Pilots pair a video transmitter with their goggles by pressing a small button in its side wall, and read its status from a lamp behind the same spot.
- The wall is about 1.05 mm thick, with a round hole of 2.0 mm.
- Behind it is a switch with a 1.2 mm plunger. The plunger's tip rests 0.85 mm behind the wall's inner face, moves 0.3 mm and takes 3.5 N.
- The switch must stay open when nobody presses, at every tolerance.
- The button must not stand proud of the wall, or a crash would press it; a fingernail or pen tip works it.
- It is put in from inside, before the switch's board, and must never fall out.
- The lamp must show through it.
- 10,000 a year.

Since the lamp must shine through, the button is its own light guide, moulded in clear polycarbonate.

A shank of 1.8 mm leaves 0.1 mm all round in the 2.0 mm hole. It is 1.0 mm long and the wall about 1.05 mm thick, so its end lies about 0.05 mm below the wall's face, and a knock flush with the wall doesn't reach it. At 1.1 mm the end could stand 0.05 mm proud, which the brief forbids. The end is chamfered, and the shank tapers by 0.03 mm a side to leave the mould.

A flange 2.6 mm across overlaps the hole by 0.3 mm all round. The wall stops it from falling out, and the switch behind keeps it from falling in, so it needs no fastener. The flange is 0.6 mm thick. Of the 0.85 mm between wall and plunger, that leaves 0.25 mm of free play, which keeps the switch open when nobody presses.

CAD program (CadQuery, mm):

```python
"""Link button. Also the light guide of the status lamp; its flange is trapped behind the wall."""

import cadquery as cq

BUTTON_D = 1.8
BUTTON_FLANGE = 0.6
BUTTON_L = 1.0  # less than the wall's 1.05, so that the end doesn't stand proud

r = BUTTON_D / 2

# The half section, from (radius, z) points.
half = [
    (0, -BUTTON_FLANGE),
    (r + 0.4, -BUTTON_FLANGE),
    (r + 0.4, 0),
    (r, 0),
    (r - 0.03, BUTTON_L - 0.15),
    (r - 0.2, BUTTON_L),
    (0, BUTTON_L),
]

result = cq.Workplane("XZ").polyline(half).close().revolve(360, (0, 0), (0, 1))
```
